At each bottom corner of a square transporter, an end wall and a corner post stand apart because the body's corner is cut off. Design the piece that ties them together at floor level and gives a place for a removable M24 towing eye.

From the vehicle's centre, the end wall's inner face is at x = 989 and stops at y = 893. The post's inner face is at y = 989 and runs from x = 800 to 893. The sloping outer skin's inner face follows x + y = 1,896. The lip of the wheel arch reaches x = 796.

Allow 5 kN of towing pull, level with the floor. The underside lies 70 mm above the floor, indoors, level with the lower edge of the sloping skin, so the eye has to work below the plate. Both walls are weldable steel. Eighty are needed a year, and left and right corners should share a part.

Two walls at right angles and a level pull close under the plate call for a flat plate welded along both. It is 6 mm S355, cut by laser, with no bends, so turning it over gives the other hand.

The six-sided outline follows the walls at 989 and starts at x = 800, 4 mm clear of the arch lip. Its outer edge runs parallel to the sloping skin, about 10 mm behind it. The inner corner is cut off parallel to that.

A 26 mm hole at (880, 880) takes the M24 eye on the corner's diagonal, so a pull along the diagonal loads both welds alike. The eye bears on the hole with 5,000 / (24 × 6) = 35 MPa, and 20 mm of plate remain between the hole and the nearest edge.

The pull lies below the plate, so it also bends it. A usual M24 ring eye is 90 mm tall and would meet the floor. The eye must be a flat bar, 15 mm thick at most, held under the plate by an M24 bolt and nut, with its outer hole 150 mm from the bolt to lie beyond the skin. Its pull is then 3 + 7.5 = 10.5 mm below the plate's middle. Even if only a strip as wide as the bolt's 44 mm washer carried it, that strip would bend at 5,000 × 10.5 / (44 × 6² / 6) = 199 MPa, against a yield of 355 MPa. A thicker plate would add mass without need.

The model, in FreeCAD:

```python
"""Corner gusset. X and Y are measured from the vehicle's centre; z = 0 is the underside, 70 above the floor."""

import FreeCAD as App
import Part
from FreeCAD import Vector

HALF = 1000
SKIN = 3
WALL = 8
FLOOR = 6
WALL_OUT = HALF - SKIN
WALL_IN = WALL_OUT - WALL
END_WALL = 893
POST_FROM = 800
TOW_HOLE = 26
TOW_AT = (880, 880)


def holes(profile, diameter, points):
    """Sketch feature: round holes. A hole at a screw's major diameter is tapped."""
    for x, y in points:
        circle = Part.Circle(Vector(x, y, 0), Vector(0, 0, 1), diameter / 2)
        profile = profile.cut(Part.Face(Part.Wire(circle.toShape())))
    return profile.Faces[0]


def make_corner_gusset():
    points = [(POST_FROM, WALL_IN), (POST_FROM, END_WALL + 20), (END_WALL + 20, POST_FROM), (WALL_IN, POST_FROM), (WALL_IN, END_WALL), (END_WALL, WALL_IN)]
    profile = Part.Face(Part.makePolygon([Vector(x, y, 0) for x, y in points + points[:1]]))
    profile = holes(profile, TOW_HOLE, [TOW_AT])  # for the M24 bolt of a towing eye
    return profile.extrude(Vector(0, 0, FLOOR))


result = make_corner_gusset()
Part.show(result)
```
